Two bought cable connectors stand side by side on a servo motor; this part joins them to a cast pad on the motor's rear end.

All positions are from the midpoint between the lead ports, x along the shaft, y across, in mm.
- Pad: flat, 36 long in x, M3 threads at (±12, ±35.6), and 16 mm lead ports at (0, ±19).
- Connectors: feet 25 square, centred over the ports, each held by four M2.5 × 8 screws on a 19.8 square. The feet's lugs are 2.4 thick. Each foot brings its own face seal, reaching 11.2 from its centre.
- Crimped leads pass through the ports and mustn't chafe.
- The joint to the pad must keep out dust and water jets (IP65), and the part must be earthed to the pad.
- Hands turn the connectors, and cables pull on them.
- Yearly need: 5,000.

Everything here is flat faces, holes and two ring grooves, so the plate is milled from 6061 bar, 34 × 81 × 8. No tool has to be paid for.

The M2.5 screws reach 8 - 2.4 = 5.6 into the plate, more than twice their diameter, so 8 thick holds them with some to spare. Their threads go right through. They lie 14 from each port's centre, outside the seals on both faces, so they open no leak.

Underneath, each port has a groove 2 wide and 1.15 deep on a 20 mm circle. A 1.5 cord is squeezed 23 % there while metal meets metal.

The M3 heads sit in 6.5 spot faces, 0.6 deep, just clear of the connector feet. The 16 mm ports have a 0.5 chamfer on top for the leads. The M3 holes' 0.4 play lets a lower rim stand 0.2 into the leads' way, where a sharp one would chafe them, so these rims are broken by 0.3; that leaves 0.7 of the 1 mm wall between port and groove. The pad's rims can stand out as far on the opposite side, so the pad's designer is asked to break them by 0.3 too. The plate's outer edges, beside the hands, are also broken by 0.3. The plate is anodised black; threads and screw seats stay bare, for the earth.

The part in CadQuery (millimetres):

```python
"""Connector plate."""

import cadquery as cq

CLEAR = {2.5: 2.7, 3: 3.4, 4: 4.5}
LEAD_IN = 0.5
EDGE_BREAK = 0.3  # on the outer edges, for hands, and the ports' lower rims, for the leads
FACE_CORD, FACE_GROOVE_W, FACE_GROOVE_DEPTH = 1.5, 2, 1.15
PORT_SEAL_BORE = 18.5
PORT_SEAL_R = (PORT_SEAL_BORE + FACE_CORD) / 2
PLATE_L, PLATE_W, PLATE_T = 34, 81, 8
PLATE_HOLES = [(x, y) for y in (-35.6, 35.6) for x in (-12, 12)]
PLATE_SPOT_D, PLATE_SPOT = 6.5, 0.6
CONNECTOR_Y = 19
LEAD_HOLE_D = 16
FOOT_PITCH = 19.8
FOOT_HOLES = [(x * FOOT_PITCH / 2, y * FOOT_PITCH / 2) for y in (-1, 1) for x in (-1, 1)]
PLATE_PORTS = [(0, -CONNECTOR_Y), (0, CONNECTOR_Y)]
FOOT_TAPS = [(x, y + port) for _, port in PLATE_PORTS for x, y in FOOT_HOLES]


plate = (
    cq.Workplane("XY")
    .box(PLATE_L, PLATE_W, PLATE_T, centered=(True, True, False))
    .edges()
    .chamfer(EDGE_BREAK)
    .faces(">Z")
    .workplane(origin=(0, 0, PLATE_T))
    .pushPoints(PLATE_PORTS)
    .cskHole(LEAD_HOLE_D, LEAD_HOLE_D + 2 * LEAD_IN, 90)
    .faces("<Z")
    .edges("%CIRCLE")
    .chamfer(EDGE_BREAK)
    .faces(">Z")
    .workplane(origin=(0, 0, PLATE_T))
    .pushPoints(PLATE_HOLES)
    .cboreHole(CLEAR[3], PLATE_SPOT_D, PLATE_SPOT)
    .faces(">Z")
    .workplane(origin=(0, 0, PLATE_T))
    .pushPoints(FOOT_TAPS)
    .hole(2.5)  # M2.5, outside the seals of both faces
)

grooves = (
    cq.Workplane("XY")
    .pushPoints(PLATE_PORTS)
    .circle(PORT_SEAL_R + FACE_GROOVE_W / 2)
    .circle(PORT_SEAL_R - FACE_GROOVE_W / 2)
    .extrude(FACE_GROOVE_DEPTH)
)

result = plate.cut(grooves)
```
